Users of a vacuum screwdriver unscrew this part by hand to take off the nose and change bits, then clamp the nose again with its hose pointing where they want. Measured forward from the front of a 19.4 mm flange, the fixed housing, of stainless 303, has a 16.17 mm pilot to 4 mm, then an M16 x 0.75 thread from 5.3 mm to its end face at 11 mm. An O-ring, 16 x 1.5, lies on the pilot against the flange. The nose brings a 15.1 mm ring, 4.5 mm thick, that must be pressed on that end face. Ahead of the ring its spigot is 13.97 mm, with a 1 mm O-ring in a 12.4 mm groove at 19.3 mm; its 17.8 mm body starts at 23 mm. The inside is 0.2 bar below atmosphere. Quantity: 300 a year.

Clamping at any angle calls for a union nut: this part turns while the nose is held still. I turn it from stainless 303, which stands daily handling without a coating. The housing's thread is the same steel, and the two could gall, so the thread is kept greased with light PTFE grease.

From the rear, the bore has a 16.2 mm pilot, the M16 thread with its run-out groove, and a 15.25 mm room for the nose's ring. A shoulder then drops to 14 mm and pulls that ring onto the housing. About 5 mm of thread engages, seven turns. Pilot, shoulder and sealing bore are cut in one chucking, so the nose sits square and central.

When the ring is clamped, 1.2 mm remains to the flange, which squeezes the 1.5 mm O-ring by a fifth. The 14 mm bore squeezes the spigot's O-ring by as much. The front stops 0.1 mm short of the nose's body, so the collar does not rub there. Its shoulder still drags on the ring, so the user holds the nose with its hose aimed while tightening. Shoulder to front, 7.4 mm, is held to ±0.05 mm, since a general ±0.1 mm could close that gap; pilot and sealing bore are H7, for they have only 0.03 mm to spare. Outside it is 19.6 mm, stepping to 17.8 to meet the nose.

The model, in CadQuery:

```python
"""Nose collar.

z = 0 is its rear face, 1.2 ahead of the flange, and z runs forward.
Names that end in _X or _FRONT count along the whole tool, where the flange's front is at 109.
"""

import math
import cadquery as cq

NOSE_THREAD = 16
NOSE_PITCH = 0.75
RELIEF = 1.3
EDGE_BREAK = 0.3
HOUSING_FRONT = 120
FLANGE_FRONT = 109
ORING_GAP = 1.2
PILOT_D, PILOT_FRONT = 16.2, 113
COLLAR_X = FLANGE_FRONT + ORING_GAP  # the collar is a union nut: it pulls the clamp ring onto the bearing housing's end, with the O-ring squeezed by a fifth
COLLAR_LIP_D, COLLAR_LIP, COLLAR_NICK = 19.2, 1.2, (18.8, 0.7, 0.5)
COLLAR_D, COLLAR_STEP_X, NOSE_D, NOSE_X = 19.6, 122.3, 17.8, 132
COLLAR_FRONT = NOSE_X - 0.1  # the seam stays open, so that the collar turns while the hose branch is held where it is aimed
CLAMP_L = 4.5
CLAMP_FRONT = HOUSING_FRONT + CLAMP_L
SPIGOT_D = 14


def stepped(steps, edge, inside=False, start=0):
    """The (diameter, z) corners of a stepped shaft or bore, with its outer edges chamfered."""
    way, points = (1 if inside else -1), []
    for k, (d, end) in enumerate(steps):
        rises = [way * (steps[n][0] - d) / 2 if 0 <= n < len(steps) else math.inf for n in (k - 1, k + 1)]
        rear, front = (min(edge, rise / 2) if rise > 0.15 else 0 for rise in rises)
        points += [(d + 2 * way * rear, start), (d, start + rear)] if rear else [(d, start)]
        points += [(d, end - front), (d + 2 * way * front, end)] if front else [(d, end)]
        start = end
    return points


def half_section(outside, inside):
    """The section that is revolved about z."""
    return cq.Workplane("XZ").polyline([(d / 2, z) for d, z in outside + inside[::-1]]).close()


def ring_section(bore, outside, start, end):
    """A plain ring's section, also for grooves."""
    return half_section([(outside, start), (outside, end)], [(bore, start), (bore, end)])


COLLAR_OUTSIDE = [(COLLAR_LIP_D, COLLAR_LIP), (COLLAR_D, COLLAR_STEP_X - COLLAR_X), (NOSE_D, COLLAR_FRONT - COLLAR_X)]
COLLAR_INSIDE = [(d, x - COLLAR_X) for d, x in [(PILOT_D, PILOT_FRONT + 0.5), (NOSE_THREAD, HOUSING_FRONT + 0.8), (NOSE_THREAD - NOSE_PITCH, CLAMP_FRONT), (SPIGOT_D, COLLAR_FRONT)]]
COLLAR_GROOVE = (NOSE_THREAD + 0.2, COLLAR_INSIDE[1][1] - RELIEF, RELIEF)
SMALL_EDGE, FINE_EDGE = 0.2, 0.1
COLLAR_BORE = stepped(COLLAR_INSIDE, EDGE_BREAK, inside=True)[:2] + stepped(COLLAR_INSIDE, FINE_EDGE, inside=True)[2:-2] + stepped(COLLAR_INSIDE, EDGE_BREAK, inside=True)[-2:]  # lead-ins at its mouths, and a broad clamping shoulder


def groove_section(groove, reach):
    """The section of a groove (diameter, from, width), out or in to the diameter reach."""
    d, start, width = groove
    return ring_section(min(d, reach), max(d, reach), start, start + width)


collar = (
    half_section(stepped(COLLAR_OUTSIDE, SMALL_EDGE), COLLAR_BORE)
    .revolve(360, (0, 0, 0), (0, 1, 0))
    .cut(groove_section(COLLAR_GROOVE, SPIGOT_D).revolve(360, (0, 0, 0), (0, 1, 0)))
    .cut(groove_section(COLLAR_NICK, COLLAR_D).revolve(360, (0, 0, 0), (0, 1, 0)))
)

result = collar
```
